A blade welder has a knob that sets how hard the two blade ends are pushed together. The operator needs a scale behind it.

The knob's spindle turns in a bush with an M8 x 0.75 thread, which passes through a flat 3 mm steel panel and takes a nut 11 mm across flats and 2 mm high. The bush has about 3 mm of thread to spare for your part and any slack. The knob's skirt is 26 mm across. A grip bar lies across it in front: its point reaches 16 mm from the spindle, its blunt end 17 mm.

Measured clockwise from the top, the positions are 0° for clamping, then 80°, 100°, 125° and 180° for blades 3, 8, 12 and 16 mm wide.

Seen from the front, the panel ends 30 mm to the right of the spindle, a moving electrode stands 35 mm to the left, and another label begins 28 mm above. Weld sparks, grinding dust and oily fingers reach the scale. Quantity: 400 a year.

The marks have to show outside the grip bar as well as the 26 mm skirt, so I centre them on a 19 mm radius. Each is 2.5 mm long and starts 17.75 mm from the spindle, 0.75 mm clear of the bar's blunt end. Just outside the skirt, on a 15 mm radius, they would end at 16.25 mm, and the bar's point would hide all but the last 0.25 mm of the mark it is set to. There are five, at the angles given; for a blade of another width, the knob is set between two marks.

Bare marks wouldn't tell which is for which blade. The figures 0, 3, 8, 12 and 16 therefore stand outside them, 3 mm high and centred 23 mm from the spindle.

The plate is 54 x 52 mm: 27 mm to each side and 26 mm up and down. A plate 34 mm wide would end 17 mm from the spindle, before the marks for 3 and 8 mm blades begin. At 27 mm it still clears the panel's edge by 3 mm and the electrode by 8 mm, and the label above is 2 mm away. Its corners are rounded by 2 mm.

A 9 mm hole drops over the M8 bush, and the bush's own nut clamps the plate, so it needs no screws or glue. At 1 mm thick it uses little of the spare thread.

Printed marks would soon be rubbed and burnt away here. These are engraved 0.3 mm deep in 5052 aluminium sheet, which is laser cut and then anodised against oil and dirt.

CAD program (FreeCAD, mm):

```python
"""Width dial."""

import math
import FreeCAD as App
import Part
from FreeCAD import Vector

UP = Vector(0, 0, 1)
CLEAR = {3: 3.4, 4: 4.5, 5: 5.5, 6: 6.6, 8: 9, 10: 11, 12: 13, 16: 17}
LEGEND_T = 1
WIDTH_TICKS = (0, 80, 100, 125, 180)  # to clamp, then for blades of 3, 8, 12 and 16: after 2 of upset 48, 86, 131 and 179 N are left, 16 MPa or more
WIDTH_FIGURES = ("0", "3", "8", "12", "16")
TICK_R, FIGURE_R = 19, 23  # outside the knob's bar, which reaches 17

# Strokes of a digit 1.8 wide and 3 high: x, y, wide, high
STROKES = {"a": (0, 2.6, 1.8, 0.4), "b": (1.4, 1.3, 0.4, 1.7), "c": (1.4, 0, 0.4, 1.7), "d": (0, 0, 1.8, 0.4),
           "e": (0, 0, 0.4, 1.7), "f": (0, 1.3, 0.4, 1.7), "g": (0, 1.3, 1.8, 0.4)}
DIGITS = {"0": "abcdef", "1": "bc", "2": "abdeg", "3": "abcdg", "6": "acdefg", "8": "abcdefg"}


def polar(radius, degrees):
    return radius * math.cos(math.radians(degrees)), radius * math.sin(math.radians(degrees))


def centred(wide, high, thick, radius):
    plate = Part.makeBox(wide, high, thick, Vector(-wide / 2, -high / 2, 0))
    corners = [e for e in plate.Edges if e.BoundBox.ZLength > thick / 2]
    return plate.makeFillet(radius, corners)


def dial_ticks(radius, angles, long):
    ticks = []
    for angle in angles:
        tick = Part.makeBox(long, 0.4, 0.6, Vector(-long / 2, -0.2, -0.3))
        tick.rotate(Vector(0, 0, 0), UP, angle)
        tick.translate(Vector(*polar(radius, angle), LEGEND_T))
        ticks.append(tick)
    return ticks


def dial_figure(number, x, y):
    """The strokes of a number centred on (x, y)."""
    strokes = []
    for k, digit in enumerate(number):
        for key in DIGITS[digit]:
            u, v, wide, high = STROKES[key]
            strokes.append(Part.makeBox(wide, high, 0.6, Vector(2.4 * k + u, v, LEGEND_T - 0.3)))
    middle = Part.makeCompound(strokes).BoundBox.Center
    for stroke in strokes:
        stroke.translate(Vector(x - middle.x, y - middle.y, 0))
    return strokes


dial = centred(54, 52, LEGEND_T, 2)
dial = dial.cut(Part.makeCylinder(CLEAR[8] / 2, LEGEND_T + 2, Vector(0, 0, -1)))
for tick in dial_ticks(TICK_R, [90 - angle for angle in WIDTH_TICKS], 2.5):
    dial = dial.cut(tick)
for angle, number in zip(WIDTH_TICKS, WIDTH_FIGURES):
    for stroke in dial_figure(number, *polar(FIGURE_R, 90 - angle)):
        dial = dial.cut(stroke)

result = dial
Part.show(result)
```
